The right outer wing panel of a drone is secured by one thumb screw from below, and this part is the recess and the seat for it. A 10 mm metal pin sticks 32 mm out of the inner wing into the panel. Its M4 cross thread is 23 mm from the joint's face, and the screw's head must bear 9 mm below the pin's axis. The wing's lower surface is a further 11 mm down. The screw has a nylon locking patch and is 12 mm long under an 11 mm head, 6 mm high, with a folding ring that reaches 16 mm to one side and is 18 mm wide; fingers have to lift it. The panel's end rib fills the first 3 mm from the joint. In cruise the pin brings about 20 N of twist load. The joint is made and undone at every flight site, in rain and dust. Quantity: 240 a year.

Screw and pin must meet exactly, so I put the recess and the pin's bearing in one piece. A barrel 15 mm across with a 10.2 mm bore starts at the end rib and runs 3 mm past the pin's tip. It takes the twist load along 29 mm of pin.

The recess is 40 x 24 mm outside with 1.5 mm walls. That leaves 37 x 21 mm inside, so the ring lies flat only along the recess, with 2.5 mm past its end for a fingernail. But a tightened screw can stop at any angle. It must not be turned back until the ring fits: its head would leave the seat, and only a locking patch that wears with every use would keep the screw in. So the part as drawn misses here, and CUP_WIDTH must grow from 24 to 40 mm, with the hole in the wing's skin to match. The ring's corners lie at most √(16² + 9²) = 18.4 mm from the screw's axis, so in 37 x 37 mm it lies flat at any angle, with at least 9.5 mm beside it for a fingertip. The recess's rim is cut to the wing's surface, and the head ends about 5 mm below that. The floor is 3.9 mm thick, which is all there is between the head's seat and the bore. The screw then has about 8 mm of thread in the pin. Its hole in the floor is 4.1 mm.

I sinter it from PA12, because a barrel under a blind recess with a curved rim would need several slides in a mould. Sintered holes vary, so the pin's bore and the screw's hole are both drilled to size. Then the cup is filled and painted.

CAD program (CadQuery, mm):

```python
"""Right outer cup. The origin is the middle of the screw head's seat; Z points down, out of the wing. The joint's face is at X = 23, the pin's axis at Z = -9."""

import math
import cadquery as cq

PLAY = 0.2  # of the pin in its bore
SEAM = 0.08  # each half stops this short of its parting
GAP = 0.5  # from the middle of the joint to the panel's face
WING_ROOT = 130
WING_LEAD = (0, 0.056)
WING_TRAIL = (450, -0.061)
WING_THICK, WING_CAMBER = 0.115, 0.04
SKIN = 0.7
WING_JOINT = 985
REAR_SPAR_Y = 250
REAR_SPAR_Z = 16
TIE = (10, 1)
PIN_D = 10
PIN_REACH = 32
LOCK_AT = 23
LOCK_FLOOR = 9
CUP_LENGTH, CUP_WIDTH, CUP_CORNER, CUP_WALL, CUP_FLOOR = 40, 24, 8, 1.5, 3.9
RING = TIE[0] + 5  # outside diameter of the barrel
OUTER_ROOT = WING_JOINT + GAP


def lead(x):
    return WING_LEAD[0] + WING_LEAD[1] * (x - WING_ROOT)


def trail(x):
    return WING_TRAIL[0] + WING_TRAIL[1] * (x - WING_ROOT)


def foil(u, side):
    """Height of the upper (1) or lower (-1) side over the chord, at u along it; both as parts of the chord."""
    thick = 5 * WING_THICK * (0.2969 * math.sqrt(u) - 0.126 * u - 0.3516 * u**2 + 0.2843 * u**3 - 0.1036 * u**4)
    return 4 * WING_CAMBER * u * (1 - u) * (1.2 - u / 2) + side * thick


def foil_side(x, side, count=16):
    """One side of the section at x, from nose to tail, on the skin's outer face."""
    swept = math.hypot(1, lead(x + 0.5) - lead(x - 0.5))
    nose = lead(x) + SKIN * swept
    chord, points = trail(x) - nose, []
    for k in range(count + 1):
        u = (k / count) ** 2
        rise = (foil(u + 1e-4, side) - foil(u, side)) / 1e-4
        normal = cq.Vector(0, -1, 0) if k == 0 else cq.Vector(0, -side * rise, side).normalized()
        lift = side * SEAM * u
        points.append(
            cq.Vector(
                x,
                nose + u * chord + SKIN * normal.y * (swept if normal.y < 0 else 0),
                chord * foil(u, side) + lift + SKIN * normal.z,
            )
        )
    return points


def foil_outline(x):
    points = foil_side(x, 1)[::-1] + foil_side(x, -1)[1:]
    curve = cq.Edge.makeSpline(points, parameters=list(range(len(points))))
    return cq.Wire.assembleEdges([curve, cq.Edge.makeLine(curve.endPoint(), curve.startPoint())])


# Where the lock's thumb screw bears, in the wing's frame
lock_x, lock_y, lock_z = OUTER_ROOT + LOCK_AT, REAR_SPAR_Y, REAR_SPAR_Z - LOCK_FLOOR

# A straight stretch of the wing as a solid, turned over into the cup's frame
skin = (
    cq.Workplane(obj=cq.Solid.makeLoft([foil_outline(lock_x - CUP_LENGTH), foil_outline(lock_x + CUP_LENGTH)], True))
    .translate((-lock_x, -lock_y, -lock_z))
    .rotate((0, 0, 0), (1, 0, 0), 180)
)

# A recess for a thumb screw, flush with the skin
pocket = (
    cq.Workplane("XY")
    .rect(CUP_LENGTH - 2 * CUP_WALL, CUP_WIDTH - 2 * CUP_WALL)
    .extrude(30)
    .edges("|Z")
    .fillet(CUP_CORNER - CUP_WALL)
)
cup = (
    cq.Workplane("XY", origin=(0, 0, -CUP_FLOOR))
    .rect(CUP_LENGTH, CUP_WIDTH)
    .extrude(30)
    .edges("|Z")
    .fillet(CUP_CORNER)
    .cut(pocket)
    .intersect(skin)
)

# The barrel under its floor takes a lock pin
start, end = -CUP_LENGTH / 2, PIN_REACH - LOCK_AT + 3
axis = cq.Workplane("YZ", origin=(start, 0, -LOCK_FLOOR))
barrel = axis.circle(RING / 2).extrude(end - start)
web = cq.Workplane("XY").box(end - start, 10, LOCK_FLOOR - 1, centered=(False, True, False)).translate((start, 0, -LOCK_FLOOR))
bore = cq.Workplane("YZ", origin=(start, 0, -LOCK_FLOOR)).circle((PIN_D + PLAY) / 2).extrude(end - start)
screw_hole = cq.Workplane("XY", origin=(0, 0, -LOCK_FLOOR)).circle(4.1 / 2).extrude(LOCK_FLOOR + 1)

left_outer_cup = cup.union(barrel).union(web).cut(bore).cut(screw_hole)

result = left_outer_cup.mirror("YZ")
```
